The display console of a driverless truck is a bent 2 mm sheet, open at both sides. This part closes a side and fixes the console to the truck. Positions are in mm back from the console's front face and up from the deck.

- The sheet's outer line runs up the back at 238 to height 522, slopes forward at 45° to height 703, runs level to the front, and turns down there to end at height 564. Its outside bend radius is 4.
- A chassis post, 20 thick, stands against the outside, with 6.6 holes at (20, 70) and (20, 470). Screws come from the post's outer side; nobody can reach inside with a spanner.
- A service socket for a standard 22.5 panel hole is wanted at (105, 603).
- The display and its glass weigh 1.7 kg.
- 300 a year, painted with the console.

Nobody can hold a nut inside the console, so the threads must belong to this part. I make it a flat plate of 3 mm S235 and set M6 blind rivet nuts in two 9 mm holes, in line with those in the post. Three millimetres gives them a firm seat, and the plate is stiff enough to keep the console square under a light display.

The outline follows the sheet's outer line, with 4 mm corners to match its bends, so the plate covers the sheet's edge and the weld can be dressed flush. At the front it runs straight down to the deck, further than the sheet does, because both screws sit there.

The 22.5 mm socket hole keeps about 25 mm of plate to the sloping edge. Everything is cut by laser in one pass, with no folds. The plate has no handed features, so turning it over makes the other side.

CAD program (CadQuery, mm):

```python
"""Console cheek. X runs back and Y up; the console's front face is at X = 1470 and the deck at Y = 400."""

import cadquery as cq

RIVET_HOLE = {4: 6, 5: 7, 6: 9}  # for blind rivet nuts
BUTTON_HOLE = 22.5  # IEC 60947-5-1 panel hole
DECK_TOP = 400
SHEET = 2
CHEEK = 3
CONSOLE_FRONT = 1470
CONSOLE_BACK = 1708
CONSOLE_EAVE = 922
CONSOLE_TOP = 1103
CONSOLE_RIDGE = CONSOLE_BACK - (CONSOLE_TOP - CONSOLE_EAVE)
CONSOLE_SCREWS = [(CONSOLE_FRONT + 20, z) for z in (470, 870)]
SERVICE_SOCKET = (1575, 1003)

CONSOLE_SIDE = [(CONSOLE_BACK, DECK_TOP), (CONSOLE_BACK, CONSOLE_EAVE), (CONSOLE_RIDGE, CONSOLE_TOP), (CONSOLE_FRONT, CONSOLE_TOP), (CONSOLE_FRONT, DECK_TOP)]

cheek = (
    cq.Workplane("XY")
    .polyline(CONSOLE_SIDE)
    .close()
    .extrude(CHEEK)
    .edges("|Z")
    .edges("not <Y")
    .fillet(2 * SHEET)
    .faces(">Z")
    .workplane(origin=(0, 0, 0))
    .pushPoints(CONSOLE_SCREWS)
    .hole(RIVET_HOLE[6])
    .faces(">Z")
    .workplane(origin=(0, 0, 0))
    .pushPoints([SERVICE_SOCKET])
    .hole(BUTTON_HOLE)
)

result = cheek
```
